The barrel of a board-routing spindle holds motor and bearings and passes their heat to a water-cooled bracket. Positions run rearward from its seam with the front cap.

- Bracket: 65 mm long, for 33 mm h6, between 0 and 77 mm.
- Front bearings with spacer: 22 mm across, -6 to 12 mm, entering from the front. They carry 48 N sideways.
- Stator: 25.96 mm across, 24 to 62 mm, entering from the rear. End windings: 23.4 mm across, 15 to 71 mm.
- Rear sleeve: 25.98 mm across, from 75 mm rearward.
- Front cap: M27 x 0.75 inside, -6.5 to -2 mm. It pulls forward with 420 N at tool changes.
- Housing: 33.04 mm bore from 77 mm, M32 x 0.75 from 86.5 to 91 mm, stop at 92.5 mm.
- Sealing air at 1 bar enters through the housing at 85.5 mm, at any angle. It must get past the cap's thread without crossing the bearings.
- Quantity: 1,000 a year.

Bearings come from the front and the motor from the rear, so the bore is stepped from both ends. The 22 mm seat ends at a 19 mm shoulder, with an undercut so that the wheel can grind right up to it. From the rear, one 26 mm bore takes stator and sleeve. It narrows to 25 mm, which stops the stator and still clears the end winding by 0.8 mm.

The air has to travel inside the wall, because the bracket grips the outside. Two 1.5 mm holes on a 29.2 mm circle leave 0.85 mm of metal inside them and 1.15 mm outside. They start in a groove 2.5 mm wide that runs all round, so the housing's port meets it wherever the thread stops. Two flats, 25 mm across, let the air past the cap's thread and leave 1.5 mm over the bearing bore.

Stainless 303 turns well and needs no coating on the 33 mm h6 surface. The piece is turned from bar, the flats are milled, the holes gun-drilled and the seats ground.

CAD program (FreeCAD, mm):

```python
"""Barrel. z runs rearward from its front end, so the seam with the cap lies at z = 7. The Z_ constants count from the shaft's nose, 31 mm ahead of the seam."""

import FreeCAD as App
import Part
from FreeCAD import Vector

Z_SEAM = 31
BARREL_D = 33
EDGE = 0.3
CAP_THREAD = (27, 0.75)
BARREL_THREAD = (32, 0.75)
RELIEF, UNDERCUT = 1, 0.4  # run-out of the grinding wheel: width, depth on the diameter
FRONT_OD = 22
BEARING_B = 6
SPACER_L = 6
SHOULDER_D = 19
Z_BARREL = 24
Z_BEARING = 25
Z_SPACER = Z_BEARING + BEARING_B
Z_ABUTMENT = Z_SPACER + SPACER_L + BEARING_B
Z_BARREL_END = 123.5
Z_CORE = 55
STATOR_OD = 26
AIR_HOLES, AIR_D, AIR_CIRCLE, AIR_FLATS, Z_GALLERY, GALLERY_W = 2, 1.5, 29.2, 25, 115, 2.5


def steps(start, *rows, inside=False):
    """Points (diameter, z) of a turned outline from rows (diameter or a cone's two, end station, front chamfer, rear chamfer)."""
    points, z, way = [], 0, 2 if inside else -2
    for d, end, front, rear in [(*row, 0, 0)[:4] for row in rows]:
        (a, b), end = d if isinstance(d, tuple) else (d, d), end - start
        points += [(a + way * front, z), (a, z + front), (b, end - rear), (b + way * rear, end)]
        z = end
    return list(dict.fromkeys((round(d, 3), round(z, 3)) for d, z in points))


def bores(start, *rows):
    return steps(start, *rows, inside=True)


def relief(thread):
    return thread[0] - 1.6 * thread[1]


Z_CAP_THREAD = Z_SEAM - 1.5
Z_BARREL_THREAD = Z_GALLERY + GALLERY_W
BARREL_OUT = steps(Z_BARREL, (CAP_THREAD[0], Z_CAP_THREAD, 0.5), (relief(CAP_THREAD), Z_SEAM), (BARREL_D, Z_GALLERY, 0.2, 0.5),
                   (28, Z_BARREL_THREAD), (BARREL_THREAD[0], Z_BARREL_END, 0, 0.5))
BARREL_IN = bores(Z_BARREL, (FRONT_OD, Z_ABUTMENT - RELIEF, EDGE), (FRONT_OD + UNDERCUT, Z_ABUTMENT), (SHOULDER_D, Z_ABUTMENT + 2),
                  (STATOR_OD - 1, Z_CORE, 0, 0.2), (STATOR_OD, Z_BARREL_END, 0, 0.5))


def section(outside, inside):
    """Half the section of a round piece."""
    points = [Vector(d / 2, 0, z) for d, z in outside + inside[::-1]]
    return Part.Face(Part.makePolygon(points + points[:1]))


def polar(shape, count):
    """Copies of a shape, evenly spaced around the Z axis."""
    return [shape.rotated(Vector(0, 0, 0), Vector(0, 0, 1), 360 * i / count) for i in range(count)]


def flats(across, z0, z1, count=2):
    return polar(Part.makeBox(5, 20, z1 - z0, Vector(across / 2, -10, z0)), count)


barrel = section(BARREL_OUT, BARREL_IN).revolve(Vector(0, 0, 0), Vector(0, 0, 1), 360)
air_hole = Part.makeCylinder(AIR_D / 2, Z_GALLERY - Z_SEAM + 1, Vector(AIR_CIRCLE / 2, 0, Z_SEAM - Z_BARREL))
barrel = barrel.cut(polar(air_hole, AIR_HOLES))
barrel = barrel.cut(flats(AIR_FLATS, 0, Z_SEAM - Z_BARREL - 0.5))  # sealing air passes the cap's thread here

result = barrel.removeSplitter()
Part.show(result)
```
